- Keeps a push-on sleeve from dropping off a 6 mm hex key in a cyclist's bag. Two fingers should still pull it off, at 5 to 20 N.
- Lives in a groove inside the sleeve, 8.3 mm across and 0.8 mm wide, concentric with the key.
- Gets there through a mouth that narrows from 8.2 to 7.3 mm, and must then stay in the groove with no key present.
- The key's corners, 6.9 mm across, push through it each time. At rest it sits on a shallow ramp in those corners, about 6.6 mm across, and must still press there.
- Rain and mud.
- 50,000 a year.

The ring has to shrink to go in and spread to grip, so it is an open hoop: 330 degrees of round 0.6 mm wire, bent round a mandrel. Stainless spring steel 301 gives the spring and needs no coating.

The free bore is 6.45 mm. That is less than the 6.6 mm of the ramp, so the ring still presses at rest. Outside, it is then 7.65 mm: it enters the 8.2 mm mouth freely, is squeezed to 7.3 mm and opens again behind the lip. The squeeze takes 1.1 mm out of its circumference, and the gap is about 1.8 mm, so the ends don't meet.

When the key's corners pass, the outside grows to 8.1 mm, which leaves 0.1 mm a side in the groove. The pull-off force has to be measured on samples.

CAD program (CadQuery, mm):

```python
"""Grip ring. At its free size: it presses on the key's corners."""

import cadquery as cq

RING_WIRE, RING_ARC = 0.6, 330
RING_BORE = 6.45  # free: it still presses when it has dropped into the key's notch
RING_R = (RING_BORE + RING_WIRE) / 2

ring = (
    cq.Workplane("XZ")
    .moveTo(RING_R, 0)
    .circle(RING_WIRE / 2)
    .revolve(RING_ARC, (0, 0, 0), (0, 1, 0))
)

result = ring
```
